A mains outlet's housing is open at the back, and this piece closes it and carries the three contacts. The housing's mouth is 21.2 mm square, in nylon. From the mouth's middle, two blade contacts stand at (5.3, ±6.35) and a ground contact at (−6.6, 0). Each rests on a flat spine 3 mm wide and 0.8 thick along x, from which two leaves spread to 6.6 mm across at the spine's top. Along x the leaves are 6.4 mm wide on a blade contact and 4 mm on the ground's. The spines end 5.7 mm to the +x side of a blade contact's middle, 0.4 mm past the mouth's edge in notches in the housing's wall, and 3.7 mm to the +x side of the ground's. Posts in the housing press on the spines, 0.8 mm inside the mouth. Tails 5 mm wide bend away backwards on the −x side, between 4.2 and 7.4 mm from a blade contact's middle and between 2.2 and 5.4 mm from the ground's. A plug being pushed in loads it with up to 67 N. The closed outlet must pass a 24.4 mm square hole. 240,000 are needed yearly.

The cover must locate the contacts, insulate them and never come off, so I weld it to the housing. Flame-retardant PA6-GF30 matches the housing's nylon and comes from a plain two-plate mould.

The plate is 24 mm square and 1.6 mm thick. Its pad is 0.8 mm high, as thick as the spines, and 21.6 mm square: 0.2 mm a side larger than the mouth. That overlap melts under ultrasound into a shear joint, and a 0.3 mm chamfer starts it in the mouth. About 75 mm of edge, 0.5 mm high, carries 67 N at under 2 MPa.

Nests in the pad are 3.2 mm wide for the spines and 6.8 mm for the roots of the leaves, so the contacts can be laid in before the housing comes down. Openings 5.2 mm wide let the tails out. The weld sinks until the posts bear on the spines.

The part in CadQuery (millimetres):

```python
"""Outlet cover. The contacts lie on z = 0, in the nests of a pad. The weld sinks until the body's posts bear on them."""

import cadquery as cq

PLAY = 0.1  # a side, round a piece that is located
BLADE_PITCH, BLADE_X, PIN_OFFSET = 12.7, 5.3, 11.9
PIN_X = BLADE_X - PIN_OFFSET
ROOM = 21.2
COVER, COVER_T, NEST_W = 24, 1.6, 6.8
WELD = 0.2  # a side: the cover's pad melts into the body's mouth in an ultrasonic shear joint
STRIP = 0.8
SPINE = 3
TAIL_W = 5
TAIL_R = 2.4
BLADE_CONTACT = {"leaf": 6.4, "length": 9.6, "lean": 17, "neck": 4.2, "tongue": 5.7, "strap": TAIL_W}  # throat 0.24, 19 N a leaf on a 1.5 blade
GROUND_CONTACT = {"leaf": 4, "length": 11.5, "lean": 6.5, "neck": 2.2, "tongue": 3.7, "strap": SPINE}  # throat 3.55, 8 N a leaf on a 4.75 pin, and stands foremost
POLES = {"neutral": BLADE_PITCH / 2, "ground": 0, "line": -BLADE_PITCH / 2}
SEATS = [(BLADE_X, POLES["neutral"], BLADE_CONTACT), (BLADE_X, POLES["line"], BLADE_CONTACT), (PIN_X, POLES["ground"], GROUND_CONTACT)]

outline = cq.Sketch().rect(COVER, COVER).vertices().fillet(0.6)
cover = cq.Workplane("XY").placeSketch(outline).extrude(-COVER_T, taper=2)

pad = (
    cq.Workplane("XY")
    .box(ROOM + 2 * WELD, ROOM + 2 * WELD, STRIP, centered=(True, True, False))
    .edges("|Z")
    .fillet(0.5 + WELD)
    .faces(">Z")
    .edges()
    .chamfer(WELD + PLAY)
)
cover = cover.union(pad)

for x, y, contact in SEATS:
    for length, width in ((contact["leaf"] / 2, NEST_W), (contact["tongue"], SPINE + 2 * PLAY)):
        nest = cq.Workplane("XY", origin=(x - contact["neck"], y, 0)).box(
            contact["neck"] + length + PLAY, width, STRIP, centered=(False, True, False)
        )
        cover = cover.cut(nest)

tail_l = TAIL_R + STRIP + PLAY
for x, y, contact in SEATS:  # the tails pass here
    slot = cq.Workplane("XY", origin=(x - contact["neck"] - tail_l, y, 0)).box(
        tail_l, TAIL_W + 2 * PLAY, 2 * COVER_T, centered=(False, True, True)
    )
    cover = cover.cut(slot)

result = cover
```
